A J-shaped steel pin locks a ladder's sliding sections. A spring snaps its short leg inwards through a 15 mm hole in an aluminium rail. Something on that leg has to stop it at the right depth, thousands of times, without hammering the rail or ringing.

The leg is 14 mm in diameter and square to the rail's face, which is flat for 45 mm across. When the pin is home, 13 mm of straight leg is left outside the rail before the bend. A 3 × 20 mm spring pin crosses the leg, centred 3.5 mm from the rail's face; hands grip here, so its ends must not stick out. The pull is 41 N at the start of the 26 mm stroke and 14 N at the end. Outdoor use; 120,000 a year.

A plain collar is enough. It is PA6, which lands on aluminium more quietly than steel would and doesn't scratch it.

The bore is 14.2 mm, an easy fit on the leg. At 24 mm outside, the collar overlaps the rail's 15 mm hole by 4.5 mm all round. It also buries the 20 mm cross pin, whose ends lie 2 mm below the surface. A length of 7 mm puts the cross pin in the middle, with 2 mm of nylon on either side of it, and leaves 6 mm of straight leg before the bend.

The blow is small: the spring gives up about (41 + 14) / 2 × 0.026 m = 0.7 J.

These are tube dimensions, so the collar is sawn from nylon tube and cross-drilled at 3 mm. It needs no mould.

The model, in OpenSCAD:

```openscad
// Stop washer.

$fn = 96;

PIN_D = 14;
STOP_D = 24;
STOP_T = 7;
CROSS_D = 3;
STOP_BORE = PIN_D + 0.2;

eps = 0.01;

module make_ring(outer, bore, length) {
    difference() {
        cylinder(d = outer, h = length);
        translate([0, 0, -eps])
            cylinder(d = bore, h = length + 2 * eps);
    }
}

module stop_hole() {
    translate([0, 0, STOP_T / 2])
        rotate([0, 90, 0])
            cylinder(d = CROSS_D, h = 2 * STOP_D, center = true);
}

module washer() {
    difference() {
        make_ring(STOP_D, STOP_BORE, STOP_T);
        stop_hole();
    }
}

washer();
```
